The floor and right wall of a steel power-supply case are earthed, and live solder points come close to both. Design the insulation between them.

Datum: the case's front lower left corner, x right, y back, z up, in mm. The floor's inner face is at z 1, the right wall's at x 92. The main board covers x 4 to 90.5, y 16 to 218, with leads reaching down to z 3.7. A fan fills x 3 to 43 up to y 29. An upright card has pins to x 89.9 and stands y 69 to 135, up to z 32.6.

Keep clear of standoffs, 4.2 to 5.4 across, at (49.8, 21.3), (9, 212) and (80.3, 212), and of a latch root on the wall up to y 35. An earthing spring is clipped through the floor at x 31 to 62, y 34 to 46; its hooks lift when it is pressed and must stay free to do so. Flame-retardant, 20,000 a year.

Polycarbonate V0 film, 0.4 mm thick with adhesive on the back, insulates in very little height: its top is at z 1.5, which leaves 2.2 mm under the leads. It is die-cut flat and folded once, with a 1 mm inside radius.

The fold turns up the right wall to z 33, just above the card, so the card's pins face film and not steel. This upright part runs from y 37, behind the latch root, to y 207.

The front edge steps back round the fan and the first standoff, and the rear corners are cut away at y 207 for the other two.

Over the earthing spring I don't cut a hole, because that would bare steel under the board. Slits 3 mm wide free a flap, 34 mm wide, hinged at its rear edge. It gets no adhesive, so the hooks can lift it.

CAD program (CadQuery, mm):

```python
"""Floor liner. Lies under the board and turns up the right wall; the flap over the finger strip has no adhesive, and lifts with its hooks."""

import cadquery as cq

W = 93
T = 1                               # sheet
STANDOFFS = [(49.8, 21.3), (9, 212), (80.3, 212)]
ROOT_Y = (28.5, 35)
STRIP_X = W / 2
STRIP_Y = 40
BOARD_X = (4, 90.5)
BOARD_Y = (16, 218)
FILM, FILM_GLUE, FILM_R = 0.4, 0.1, 1       # insulating liners

HOOKS_X, HOOKS_Y = (STRIP_X - 17, STRIP_X + 17), STRIP_Y + 8      # room where the finger strips' hooks swing inward

(x0, x1), front, slit = HOOKS_X, 31, 3
bottom = T + FILM_GLUE
top = bottom + FILM
bend = top + FILM_R                 # bend centre, from the floor and from the wall
start, end = ROOT_Y[1] + 2, STANDOFFS[1][1] - 5

# floor and right wall, folded from one film
wall = (
    cq.Workplane("XZ", origin=(0, start, 0))
    .moveTo(x1 + slit, bottom)
    .lineTo(W - bend, bottom)
    .tangentArcPoint((W - bottom, bend), relative=False)
    .lineTo(W - bottom, 33)
    .lineTo(W - top, 33)
    .lineTo(W - top, bend)
    .tangentArcPoint((W - bend, top), relative=False)
    .lineTo(x1 + slit, top)
    .close()
    .extrude(-(end - start))
)

# flat outline; the corners at y 207 stay sharp, except the left one
floor = (
    cq.Workplane("XY", origin=(0, 0, bottom))
    .polyline([
        (BOARD_X[0], front), (x0 - slit, front), (x0 - slit, HOOKS_Y + slit), (x0, HOOKS_Y + slit), (x0, front + 1),
        (x1, front + 1), (x1, HOOKS_Y + slit), (x1 + slit, HOOKS_Y + slit), (x1 + slit, front + 1 - slit), (55, front + 1 - slit),
        (55, BOARD_Y[0]), (W - 3, BOARD_Y[0]), (W - 3, end), (74, end), (74, BOARD_Y[1]),
        (15, BOARD_Y[1]), (15, end), (BOARD_X[0], end),
    ])
    .close()
    .extrude(FILM)
    .edges("|Z")
    .filter(lambda e: abs(e.Center().y - end) > 0.1 or e.Center().x < BOARD_X[0] + 0.1)
    .fillet(1)
)

result = floor.union(wall)
```
